In a driverless floor scrubber, the brush deck hangs on two parallel links at each side. This part anchors one side's links to the chassis and closes the end of the axle box. Datum: the floor under the drive axle; y forward, z up, x outward.

- Axle box: a U of 3 mm steel, open upward, from y -45 to 45 and z 118.5 to 206. It ends at x 186.
- Chassis deck: steel, underside at z 206.
- Link pivots: y 67.25, z 120 and 165. Each is a 10 mm shoulder screw with an M8 end; its shoulder bears at x 186, and its nut sits outside.
- Wheel brake: 84 across, centred on y 0, z 100; its face is at x 192.
- Load, if the deck strikes an edge: 933 N on the lower pivot and 633 N the other way on the upper, fore and aft.
- The pivots of both sides must line up.
- Wet floors, detergent.
- 600 a year.

The brake leaves 6 mm outside the box's end, so a flat plate 5 mm thick fits with 1 mm to spare. I cut it by laser from S235, which welds to the deck and the box.

It covers the box's end, then runs forward under the deck to y 83.25, 16 mm past the pivots. Its lower edge drops to z 105 there, 15 mm below the lower pivot.

The pivots' loads leave a moment of 933 x 86 - 633 x 41 = 54,300 N mm at the deck. If only the 38 mm of plate ahead of the box carried it, the stress would be 54,300 / 1,203 = 45 MPa.

The 8.2 mm holes pass the M8 ends, while the 10 mm shoulders seat on the plate. They are drilled in line once the chassis is welded, because welding would move holes cut beforehand. Powder coat keeps the wet off.

CAD program (CadQuery, mm):

```python
"""Side plate. y and z are measured from the brief's datum; x = 0 is the middle of the plate's thickness, which stands at x 188.5."""

import math
import cadquery as cq

BODY_FOOT = 210
DECK_T = 4
DECK_Z = BODY_FOOT - DECK_T
BOX_Y = 45
SIDE_T = 5
PAD_T = 10
PIN_HOLE = 8.2
WHEEL_D = 200
AXLE_FLATS = 17
PAD_Z = (WHEEL_D + AXLE_FLATS) / 2
BOX_Z = PAD_Z + PAD_T
LINK_L = 140
LINK_SPACING = 45
LINK_Y = 205
LINK_Z = 95
DECK_LIFT = 50
LINK_RISE = math.degrees(math.asin(DECK_LIFT / 2 / LINK_L))
LINK_ROOT_Y, LINK_ROOT_Z = LINK_Y - LINK_L * math.cos(math.radians(LINK_RISE)), LINK_Z + DECK_LIFT / 2

front, low = LINK_ROOT_Y + 16, LINK_ROOT_Z - 15
points = [(-BOX_Y, BOX_Z), (BOX_Y - 12, BOX_Z), (BOX_Y + 4, low), (front, low), (front, DECK_Z), (-BOX_Y, DECK_Z)]

plate = cq.Workplane("YZ").polyline(points).close().extrude(SIDE_T / 2, both=True)
for (y, z), r in zip(points, [6, 6, 8, 12]):
    plate = plate.edges("|X").edges(cq.selectors.NearestToPointSelector((0, y, z))).fillet(r)

holes = (
    cq.Workplane("YZ")
    .pushPoints([(LINK_ROOT_Y, LINK_ROOT_Z + k * LINK_SPACING) for k in (0, 1)])
    .circle(PIN_HOLE / 2)
    .extrude(SIDE_T, both=True)
)

result = plate.cut(holes)
```
